- Closes one end of a worm gear housing in a water cannon's swivel, and holds the outer ring of the bearing there.
- Datum: the housing's end face, with heights counted into the housing. The housing is 144 across and has a 111 mm bore.
- The bearing is 100 across and stands from -2 to 8. The cover must stop its outer ring from moving further in.
- A turning flange, 118 across, ends at -6. A gear hub of 88 passes through, and its 110 mm rim begins at 12.
- The worm, 28 across, crosses the housing at height 20, with its axis 64.2 from the housing's.
- Six M6 socket screws enter from this side on a 130 circle, at 68, 113, 158, 202, 247 and 292° from the worm.
- The bearing presses sideways with up to 5.5 kN and along the axis with 2.6 kN.
- Grease inside, spray outside. The bearing has its own seals, and the cover goes on with liquid gasket. 200 a year.

This is a ring with every working surface round one axis, so it is turned from 6061 tube; only the six 6.6 mm holes are drilled.

A 110.94 mm pilot, 6 mm long, centres it in the housing's bore. The bearing sits in a 100 mm bore, where 5.5 kN over 100 × 10 mm is only 5.5 MPa. Behind it a lip 3 mm thick, with a 94 mm hole, takes the axial push. It touches the outer ring alone and lets the 88 mm hub through. The lip ends at 11, which leaves 1 mm to the gear's rim. From 6 inward the ring is only 104 mm across, so it clears the worm by nearly 1.5 mm.

The flange is 5 mm thick, so it clears the turning flange by 1 mm. At 142 mm across it carries the whole of each screw head. Chamfers lead the bearing in, and the outside is painted.

The model, in FreeCAD:

```python
"""Swivel cover. The housing's end face lies at z = 14, and z runs into the housing; the worm lies toward +x. The lip stops the bearing's outer ring."""

import math
import FreeCAD as App
import Part
from FreeCAD import Vector

CLEAR = {3: 3.4, 4: 4.5, 5: 5.5, 6: 6.6, 8: 9, 10: 11, 12: 13, 16: 18, 20: 21}
B71816 = (80, 100, 10)
COVER_Z = 9
CASE_Z = 14
LOWER_BEARING_Z = 12
LIP_BORE = 94
LIP_T = 3
CASE_BORE = 111
CASE_PCD = 130
CASE_HOLES = (68, 113, 158, 202, 247, 292)
COVER_D = 142
LEAD_IN = 0.5


def polar(r, degrees):
    return (r * math.cos(math.radians(degrees)), r * math.sin(math.radians(degrees)))


def half_section(*corners):
    """The half section of a turned piece, from its corners (diameter, z) or (diameter, z, chamfer)."""
    spots, points = [Vector(c[0] / 2, 0, c[1]) for c in corners], []
    for i, (corner, spot) in enumerate(zip(corners, spots)):
        neighbours = (spots[i - 1], spots[(i + 1) % len(spots)])
        points += [spot + (other - spot).normalize() * corner[2] for other in neighbours] if len(corner) > 2 else [spot]
    return Part.Face(Part.makePolygon(points + [points[0]]))


def drill(shape, places, d, depth):
    """Holes from each place down its z axis."""
    return shape.cut([Part.makeCylinder(d / 2, depth, place - Vector(0, 0, depth)) for place in places])


def circle_of(pcd, angles, z=0):
    return [Vector(*polar(pcd / 2, a), z) for a in angles]


outside, top, pilot = B71816[1], LOWER_BEARING_Z + B71816[2], CASE_BORE - 0.06
section = half_section((outside, COVER_Z, LEAD_IN), (COVER_D, COVER_Z, 0.5), (COVER_D, CASE_Z), (pilot, CASE_Z), (pilot, top - 2, 0.8), (outside + 4, top - 2), (outside + 4, top + LIP_T, 0.5),
                       (LIP_BORE, top + LIP_T, 0.5), (LIP_BORE, top), (outside, top))
cover = section.revolve(Vector(0, 0, 0), Vector(0, 0, 1), 360)
cover = drill(cover, circle_of(CASE_PCD, CASE_HOLES, CASE_Z), CLEAR[6], CASE_Z - COVER_Z)

result = cover
Part.show(result)
```
